- Job: front half of a short crossbar on top of an underwater drone. With the rear half it grips two ball joints, one for a lamp and one for a camera, so that each can be aimed by hand and then stays put.
- Datum: the point midway between the balls; x across, y aft, mm.
- Balls: 10 across, at x ±29. Each has a 6.8 neck pointing outward that should swing at least 10° each way.
- Rear half: 65 long and 16 high. Its flat face is at y +0.5, it has matching half sockets, and 4.4 holes at x ±22 with M4 nuts behind.
- Load on each ball: up to 0.2 kg in air, 26 outboard of the ball's centre, or 0.05 N m.
- Free space ahead of the bar.
- Sea water, sun; loosened and tightened often.
- One per drone, 300 drones a year.

Friction on the balls has to hold 0.05 N m. With a 5 mm radius, two contact sides and a friction of about 0.25, that takes 0.05 / (2 × 0.25 × 0.005) = 20 N of pinch where the sockets bear on the balls all round. But the weight turns each ball about the line of the pinch, and a loose socket bears only near that line. With a lever of 1 mm it takes 0.05 / (2 × 0.25 × 0.001) = 100 N, still far less than an M4 screw gives.

So the clamp copies the rear half's 65 × 16 mm outline and is 7.5 mm thick. Its face stops at y −0.5, which leaves 1 mm between the halves: they close on the balls and not on each other. The half sockets leave 3 mm of wall in front of each ball. Outward they flare from 7.1 mm, so the neck can swing about 12° while the ball stays captive.

Screws at x ±21 sit 8 mm from the balls' centres, so each side can be loosened almost on its own. That leaves 0.8 mm of wall between the 4.4 mm holes and the sockets (8 − 5 − 2.2), and 1 mm between thread and ball. At the rear half's x ±22 the holes would cut 0.2 mm into the sockets (7 − 5 − 2.2), and the M4 threads would touch the balls. So the rear half's designer is asked to move its holes and nuts in by 1 mm, to x ±21 as well; unless both halves match, the screws don't pass. Round bosses 2 mm proud carry their heads. The middle has a third boss with a 5.4 mm hole, and shallow pockets run along the top and bottom.

Laser-sintered PA12 forms sockets, flares and cross pockets without slides, and it does not corrode.

CAD program (build123d, mm):

```python
"""Bar clamp."""

from build123d import *

BAR_SIZE = (65, 16, 16)
BAR_SCREW_X = 21  # the M4 threads pass the balls by 1 mm; the rear half's holes, now at 22, must move to match
BALL_X = 29
BALL_R = 5
NECK_D = 6.8


def rod(start, end, d, d_end=None):
    """A cylinder, or a cone that ends in d_end, between two points."""
    way = Vector(end) - Vector(start)
    plane = Plane(start, z_dir=way)
    return Solid.make_cone(d / 2, d_end / 2, way.length, plane) if d_end else Solid.make_cylinder(d / 2, way.length, plane)


def upright(wire, z0, z1):
    return Solid.extrude(Face(Pos(Z=z0) * wire), (0, 0, z1 - z0))


def rounded_box(y0, y1, z0, z1, r):
    corners = [(y0, z0, 0), (y1, z0, 0), (y1, z1, 0), (y0, z1, 0)]
    face = Face(Wire.make_polygon(corners))
    return face.fillet_2d(r, face.vertices()).outer_wire()


def bar_half(way):
    """Half of the bar, ahead of (-1) or behind (1) the balls; the origin lies between them."""
    length, depth, height = BAR_SIZE
    with BuildPart() as half:
        add(Solid.extrude(Face(Plane.XZ.offset(-way * 0.5) * rounded_box(-length / 2, length / 2, -height / 2, height / 2, 4)), (0, way * (depth / 2 - 0.5), 0)))
        for z in (1, -1):
            spans = ((-14, 14), (-22, -16), (16, 22)) if way < 0 else ((-22, -11), (11, 22))
            add([upright(rounded_box(*span, *sorted((way * 2.5, way * 6)), 1), *sorted((z * 5.5, z * 9))) for span in spans], mode=Mode.SUBTRACT)
        for x in (1, -1):
            add([Pos(x * BALL_X) * Solid.make_sphere(BALL_R), rod((x * BALL_X, 0, 0), (x * (BALL_X + 6), 0, 0), NECK_D + 0.3, NECK_D + 2.8)], mode=Mode.SUBTRACT)
    return half.part


face = -BAR_SIZE[1] / 2
with BuildPart() as clamp:
    add(bar_half(-1))
    add([rod((x, face + 1, 0), (x, face - 2, 0), 10) for x in (BAR_SCREW_X, -BAR_SCREW_X)] + [rod((0, face + 1, 0), (0, face - 2.5, 0), 9)])
    add([rod((x, 0, 0), (x, -20, 0), 4.4 if x else 5.4) for x in (BAR_SCREW_X, 0, -BAR_SCREW_X)], mode=Mode.SUBTRACT)

result = clamp.part
```
